Inside a robot's wrist the last axis's drive turns a right angle, 1:1, between two identical shafts. Design that shaft. z = 0 is where the two axes cross.

Each runs in two 30 x 55 x 13 ball bearings, at z = 38 to 51 and 84 to 97. A hub follows: a 30 mm pilot bore to 103, then an internal spline of module 0.5 with 56 teeth to 118, and it must be held endwise.

Through one of the pair runs another shaft, 19 mm across, at its own speed. A 30 x 6 seal at the gear end closes the gap round it. In the other shaft a 30 x 6 cap goes in the same place. Peak torque is 24 N m at up to 3,000 rpm, in oil. Shims behind the bearings set the mesh. 2,000 a year.

Identical shafts at 1:1 mean a mitre pair, and one drawing serves both. Seventeen teeth of module 3.5 give a 59.5 mm pitch circle, wide enough to leave a 30 mm seal seat in the gear's face. At mid-tooth, 24 N m is about 920 N, or some 80 MPa at the root.

Gear and shaft are one piece of 42CrMo4, turned. The teeth are then milled, hardened and superfinished, and the bearing seat is ground last.

Behind the seal seat the bore is 21 mm, so the 19 mm shaft has 1 mm all round. A 37 mm shoulder at z = 38 locates the first bearing. The 30 mm seat runs on to 102 as the hub's pilot, then come the spline and a circlip groove at 118. Behind the spline the wall is 2.8 mm, with about 10 MPa of shear.

The part in FreeCAD (millimetres):

```python
"""Bevel shaft."""

import math
import FreeCAD as App
import Part
from FreeCAD import Vector

Y = Vector(0, 1, 0)
Z = Vector(0, 0, 1)
ORIGIN = Vector(0, 0, 0)


def polar(radius, angle, about=(0, 0)):
    return about[0] + radius * math.cos(math.radians(angle)), about[1] + radius * math.sin(math.radians(angle))


def slope(angle):
    """The direction in the XZ plane at this angle above +X."""
    return Vector(polar(1, angle)[0], 0, polar(1, angle)[1])


# Teeth: module, count, backlash
SNUG = 0.012
SPLINE_30 = (0.5, 56, 0.1)
SPLINE_TIP = SPLINE_30[0] * (SPLINE_30[1] + 2)
SPLINE_RELIEF = SPLINE_30[0] * (SPLINE_30[1] - 2.5) - 0.1
CIRCLIP_GROOVE = 27.6  # DIN 471
CROSS_SEAL = (19, 30, 6)
CROSS_Z = 97  # from the wrist centre to the outer face of a bevel shaft's bearings
BEVEL = (3.5, 17, 0.11)

# A round piece along Z: steps (diameter, z where it ends) or cones (diameter, diameter, z)
START, END, EDGE = 20.2, CROSS_Z + 25, 0.3
OUTSIDE = [
    (47.6, 64.4, 27.3),
    (64.4, 34),
    (37, 38),
    # The seat runs on as the hub's pilot, then come spline and circlip
    (30 + SNUG, CROSS_Z + 5),
    (SPLINE_RELIEF, CROSS_Z + 12),
    (SPLINE_TIP, CROSS_Z + 21),
    (CIRCLIP_GROOVE, CROSS_Z + 22.6),
    (SPLINE_TIP, END),
]
INSIDE = [(46.6, 33, 27), (CROSS_SEAL[1], 33), (21, END)]


def polygon(points):
    """A closed wire through the points."""
    return Part.makePolygon(points + points[:1])


def flank(steps, start, edge, side):
    """The corners (radius, z) of a round piece's outside (side 1) or bore (side -1), its standing edges chamfered."""
    points, z0 = [], start
    for k, (*ds, z1) in enumerate(steps):
        r0, r1 = ds[0] / 2, ds[-1] / 2
        rise = side * (r0 - steps[k - 1][-2] / 2) if k else 9
        fall = side * (r1 - steps[k + 1][0] / 2) if k + 1 < len(steps) else 9
        points += [(r0 - side * edge, z0), (r0, z0 + edge)] if rise > 2.5 * edge and r0 == r1 else [(r0, z0)]
        points += [(r1, z1 - edge), (r1 - side * edge, z1)] if fall > 2.5 * edge and r0 == r1 else [(r1, z1)]
        z0 = z1
    return [p for p, q in zip(points, [None] + points) if p != q]


def half_tooth(teeth, radius, count=None):
    """Half the angle that a 20 degree involute tooth takes up at this radius."""
    module, whole, backlash = teeth
    count, pressure = count or whole, math.radians(20)
    pitch_r = module * count / 2
    roll = math.acos(min(1, pitch_r * math.cos(pressure) / radius))
    return math.degrees((math.pi * module / 2 - backlash) / (2 * pitch_r) + math.tan(pressure) - pressure - math.tan(roll) + roll)


def toothed(teeth, root, tip):
    """The corners of a gear or spline, one tooth on +X; root and tip are in modules from the pitch circle."""
    module, count, _ = teeth
    radii = [module * (count / 2 + h) for h in (root, -0.5, 0.25, tip)]
    side = [(r, half_tooth(teeth, r)) for r in radii]
    tooth = [(r, -a) for r, a in side] + side[::-1]
    return [polar(r, a + 360 * k / count) for k in range(count) for r, a in tooth]


def bevel_gap():
    """One tooth gap of the mitre gear on its back cone, from tip to tip: involute flanks and a round root."""
    m, spur = BEVEL[0], BEVEL[1] * math.sqrt(2)
    reach = m * spur / 2
    side = [polar(r, 180 / spur - half_tooth(BEVEL, r, spur)) for r in (reach + m * h for h in (1.4, 0.9, 0.45, 0, -0.4, -0.72))]
    root = [polar(side[-1][1], a, (side[-1][0], 0)) for a in (115, 140, 167)]
    half = side + root
    return [slope(45) * reach + slope(-45) * (u - reach) + Y * v for u, v in half + [(u, -v) for u, v in half[::-1]]]


# The turned blank, its seam between two teeth
section = flank(OUTSIDE, START, EDGE, 1) + flank(INSIDE, START, EDGE, -1)[::-1]
blank = Part.Face(polygon([Vector(r, 0, z) for r, z in section])).revolve(ORIGIN, Z, 360)
blank = blank.rotated(ORIGIN, Z, 180 / SPLINE_30[1])

# The spline
z0 = CROSS_Z + 12
teeth = Part.Face(polygon([Vector(x, y, z0) for x, y in toothed(SPLINE_30, -1.25, 1.05)])).extrude(Z * (END - z0))
spaces = Part.makeCylinder((SPLINE_TIP + 2) / 2, END - z0, Vector(0, 0, z0)).cut(teeth)
shaft = blank.cut(spaces)

# The bevel gear
gap = Part.makeLoft([polygon([p * f for p in bevel_gap()]) for f in (0.55, 1.15)], True, True)
result = shaft.cut([gap.rotated(ORIGIN, Z, 360 * k / BEVEL[1]) for k in range(BEVEL[1])])
Part.show(result)
```
